- Joins the elbow motor of a robot arm to its reducer and keeps the reducer's grease away from the motor.
- Datum: the reducer's flange face, z = 0, motor side positive.
- Reducer: flange Ø110; spigot Ø90 × 4 with an O-ring in its end face. Twelve M5 screws on Ø100, the first at 15°, clamp through this part with about 10 kN each.
- Motor: face at z = 20, 60 mm square, pilot Ø50 × 2.5, four M4 screws on Ø70 at 45°.
- A pinion hub of Ø28 passes through at up to 4,030 rpm, sealed by a 28 × 40 × 7 shaft seal fitted from the reducer's side.
- Grease must go in with the motor in place, at two points that open into the reducer inside Ø80.
- Nothing beyond Ø112. 300 a year.

Both pilots and the seal must share one axis, which makes this a turned piece. The reducer's recess and the seal's seat are cut in one holding.

C45 suits the screws. A head of Ø8.5 over a Ø5.5 hole bears on 33 mm², so 10 kN presses with about 300 MPa, too much for a common aluminium alloy.

The disc under those heads is Ø110 × 9. A boss of Ø88 rises to the motor's face at 20 mm and leaves the M5 heads free. It is wider than the motor so that two M6 grease holes, 37 mm from the axis, come out beside the motor's body.

Inside, a recess of Ø90 × 4.1 takes the reducer's spigot. The seal sits in a Ø40 pocket, 7.5 mm deep, against a web with a Ø32 opening that clears the hub by 2 mm. The motor's pilot has its own Ø50 recess, 3 mm deep.

The part in build123d (millimetres):

```python
"""J3 motor flange."""

import math
from collections import namedtuple
from dataclasses import dataclass
from build123d import *

EDGE = 0.5  # lead-in on every turned edge, bore and spigot
CAST_R = 2.5
PITCH = {3: 0.5, 4: 0.7, 5: 0.8, 6: 1, 8: 1.25, 10: 1.5, 16: 1.5, 20: 1.5, 25: 1.5}
CLEAR = {3: 3.4, 4: 4.5, 5: 5.5, 6: 6.6, 8: 9, 10: 11}  # ISO 273, medium
DRILL_POINT = math.tan(math.radians(31))  # length of a drill's cone over its radius
X = Vector(1, 0, 0)
Z = Vector(0, 0, 1)


def at(origin, up=Z, across=None):
    """A place whose z points along up and whose x points along across."""
    return Plane(origin, x_dir=across or (Z if abs(Vector(up).X) > 0.9 else X), z_dir=up).location


def top(z):
    return at((0, 0, z))


def polar(r, angle):
    return r * math.cos(math.radians(angle)), r * math.sin(math.radians(angle))


def spots(face, points):
    return [face * Pos(*p) for p in points]


def circle_of(face, pcd, angles, start=0):
    """Places on a bolt circle: at the given angles, or so many evenly spaced."""
    angles = [360 * k / angles for k in range(angles)] if isinstance(angles, int) else angles
    return spots(face, [polar(pcd / 2, start + a) for a in angles])


Round = namedtuple("Round", "r z radius")  # a corner of an (r, z) outline that is turned round


def eased(profile, size=EDGE):
    """An anticlockwise (r, z) outline with its square outside corners chamfered."""
    out = []
    for a, corner, c in zip(profile[-1:] + profile[:-1], profile, profile[1:] + profile[:1]):
        a, b, c = Vector(a[:2]), Vector(corner[:2]), Vector(c[:2])
        u, v = (b - a).normalized(), (c - b).normalized()
        if isinstance(corner, Round):
            out.append(corner)
        elif b.X > 0 and u.cross(v).Z > 0.95 and min((b - a).length, (c - b).length) >= 2.5 * size:
            out += [tuple(b - u * size)[:2], tuple(b + v * size)[:2]]
        else:
            out.append((b.X, b.Y))
    return out


def spin(profile, place=Location(), mode=Mode.ADD, cast=()):
    """Revolves an (r, z) outline about the z axis of a place. cast: its corners that take the casting radius."""
    plane = Plane(place)
    with BuildSketch(Plane(plane.origin, x_dir=plane.x_dir, z_dir=-plane.y_dir)) as outline:
        Polygon(*[corner[:2] for corner in profile], align=None)
        for corner in [Round(*c, CAST_R) for c in cast] + [c for c in profile if isinstance(c, Round)]:
            fillet(outline.vertices().sort_by_distance(corner[:2])[0], corner.radius)
    revolve(outline.sketch, axis=Axis(plane.origin, plane.z_dir), mode=mode)


@dataclass
class Holes:
    """Like holes, each at a place whose z points out of the work. kind: drilled, tapped or reamed."""

    places: list
    d: float
    depth: float
    kind: str = "drilled"
    through: bool = True
    counter: tuple = None  # diameter and depth of a counterbore
    sink: float = 0  # diameter of a 90 degree countersink
    pitch: float = 0

    def __post_init__(self):
        self.pitch = self.pitch or PITCH.get(self.d, 0)

    @property
    def core(self):
        return round(self.d - self.pitch + 0.001, 1) if self.kind == "tapped" else self.d

    @property
    def drilled(self):
        """Depth of the drill's full diameter."""
        return self.depth + (3 * self.pitch if self.kind == "tapped" and not self.through else 0)


def clear(places, thread, depth, **more):
    return Holes(places, CLEAR[thread], depth, **more)


def tapped(places, thread, depth, through=False, **more):
    return Holes(places, thread, depth, "tapped", through, **more)


Dowel = namedtuple("Dowel", "d length shank land", defaults=(0, 0))


def drill(*groups):
    for g in groups:
        r, lead = g.d / 2, 0.6
        if g.counter:
            mouth = [(g.counter[0] / 2, lead), (g.counter[0] / 2, -g.counter[1]), (r, -g.counter[1])]
        elif g.sink:
            mouth = [(g.sink / 2 + 2 * lead, 2 * lead), (r, r - g.sink / 2)]
        else:
            mouth = [(r, lead)]
        if g.through:
            end = [(r, -g.depth - lead), (0, -g.depth - lead)]
        else:
            end = [(r, -g.depth), *([(g.core / 2, -g.depth), (g.core / 2, -g.drilled)] if g.kind == "tapped" else []), (0, -g.drilled - DRILL_POINT * g.core / 2)]
        with BuildPart() as tool:
            spin([(0, mouth[0][1]), *mouth, *end])
        with Locations(*g.places):
            add(tool.part, mode=Mode.SUBTRACT)


Motor = namedtuple("Motor", "watts top_rpm frame length corner flange pilot pcd screw screws shaft shaft_l key key_top plug plugs_at grams")
MID = Motor(400, 5000, 60, 130, 16, 7, 50, 70, 4, 4, 14, 30, 5, 9, (14, 11, 16), (45, 114), 1700)
PILOT_H = 2.5  # height of a motor's pilot
Cycloid = namedtuple("Cycloid", "size od flange pcd screw screws pilot body out out_z out_pcd out_screw dowel_pcd dowel module pinion wheel rated peak grams")
RV3 = Cycloid(12, 110, 14, 100, 5, 12, 90, 33, 78, 42, 63, 6, 46, Dowel(6, 12, 4, 1), 0.8, 12, 36, 122, 244, 2700)
RV_SPIGOT = 4


def motor_holes(motor, face):
    return circle_of(face, motor.pcd, motor.screws, 45)


SEAL_OD = 40
SEAL_W = 7


def turned(profile, *holes):
    """A turned piece with its holes."""
    with BuildPart() as piece:
        spin(eased(profile))
        drill(*holes)
    return piece.part


Drive = namedtuple("Drive", "rv motor od disc boss height floor room plug_r")
J3_DRIVE = Drive(RV3, MID, 110, 9, 88, 20, 5.5, 52, 37)


def flange_profile(d):
    seal, pilot, floor = SEAL_OD / 2, d.motor.pilot / 2, RV_SPIGOT + 0.1
    return [(seal, d.floor), (d.room / 2, d.floor), (d.room / 2, floor), (d.rv.pilot / 2, floor), (d.rv.pilot / 2, 0), (d.od / 2, 0), (d.od / 2, d.disc), (d.boss / 2, d.disc), (d.boss / 2, d.height),
            (pilot, d.height), (pilot, d.height - PILOT_H - 0.5), (seal - 4, d.height - PILOT_H - 0.5), (seal - 4, d.floor + SEAL_W + 0.5), (seal, d.floor + SEAL_W + 0.5)]


def flange_holes(d):
    """For the reducer's screws, the motor's, and the grease plugs. Grease goes in here, and leaves by the link on the reducer's far side."""
    return (clear(circle_of(top(d.disc), d.rv.pcd, d.rv.screws, 180 / d.rv.screws), d.rv.screw, d.disc),
            tapped(motor_holes(d.motor, top(d.height)), d.motor.screw, 2 * d.motor.screw),
            tapped(circle_of(top(d.height), 2 * d.plug_r, (180, 270)), 6, d.height - RV_SPIGOT, through=True))


result = turned(flange_profile(J3_DRIVE), *flange_holes(J3_DRIVE))
```
